Cables reach the moving slide of an X-ray stand in a corrugated hose, 110 mm in outside diameter. They must turn out of it into a 50 mm hole in a flat plastic cover. This part encloses that turn and holds the hose's end.

Take the hole's centre on the cover's outer face as the datum. The hose arrives parallel to the face. The thickest cable is 16 mm and may be bent to a radius of 56 mm. The cables' weight is held behind the cover, so only the hose itself hangs here, with up to 50 N. The face is flat for 97 mm to either side of the hole at its narrowest, and then rounds off with a radius of 22 mm. No screw heads should show, and the surface is wiped with disinfectant. 150 are needed a year.

The cable's bend sets the height. With the hose's axis 65 mm above the face, a 16 mm cable has room for its 56 mm radius, and the hose clears the face by 10 mm. A dome 200 mm across and 135 mm high covers the turn. Its top edge is rounded to 45 mm, which is easy to wipe.

Dome and side spout are one ABS moulding. The dome has 4 mm walls and 1.5° of draft, and opens toward the cover. The spout crosses that direction, so one slide forms it. Its bore is 113 mm at the mouth and narrows inward by 0.6°, while its outside widens, so the wall is thinnest at the mouth, at 3 mm.

The spout ends 112 mm from the centre, 12 mm past the dome's foot, and the hose is bonded into it. The foot is an unbroken ring 4 mm wide, glued to the cover. At the narrowest places it reaches 3 mm past the flat, where the face has dropped by 0.2 mm, which the glue fills. The hose pulls at the spout's mouth, 112 mm out and 65 mm up, so its 50 N also tilts the dome, with up to 6.5 Nm. On a ring of some 2,400 mm² both together make less than 0.1 MPa at the edge. That is a negligible stress, so no screws are needed.

The model, in OpenSCAD:

```openscad
// Near hose dome.

$fn = 144;
eps = 0.01;

LARGE_HOSE = 110;
DRAFT = 1.5;
DOME_D = 200;
DOME_HEIGHT = 135;
DOME_EDGE = 45;
DOME_WALL = 4;
DOME_SPOUT = 112;

ARC_STEPS = 20;

module dome_body(inset = 0, below = 0) {
    r = DOME_D / 2 - inset;
    h = DOME_HEIGHT - inset;
    edge = DOME_EDGE - inset;
    // centre of the edge's arc, tangent to the drafted wall and the flat top
    cz = h - edge;
    cx = r - cz * tan(DRAFT) - edge / cos(DRAFT);

    rotate_extrude()
        polygon(concat(
            [[0, -below], [r + below * tan(DRAFT), -below]],
            [for (i = [0 : ARC_STEPS])
                let (a = DRAFT + (90 - DRAFT) * i / ARC_STEPS)
                [cx + edge * cos(a), cz + edge * sin(a)]],
            [[0, h]]
        ));
}

// Its wall is thinnest at the mouth, for the slide's draft.
module spout_body(inside = false) {
    lean = DOME_SPOUT * tan(0.6);
    mouth = LARGE_HOSE / 2 + 1.5;

    translate([0, 0, LARGE_HOSE / 2 + 10])
        rotate([0, 90, 0])
            if (inside)
                cylinder(h = DOME_SPOUT + eps, r1 = mouth - lean, r2 = mouth);
            else
                cylinder(h = DOME_SPOUT, r1 = mouth + 3 + lean, r2 = mouth + 3);
}

difference() {
    union() {
        dome_body();
        spout_body();
    }
    dome_body(DOME_WALL, below = eps);
    spout_body(inside = true);
}
```
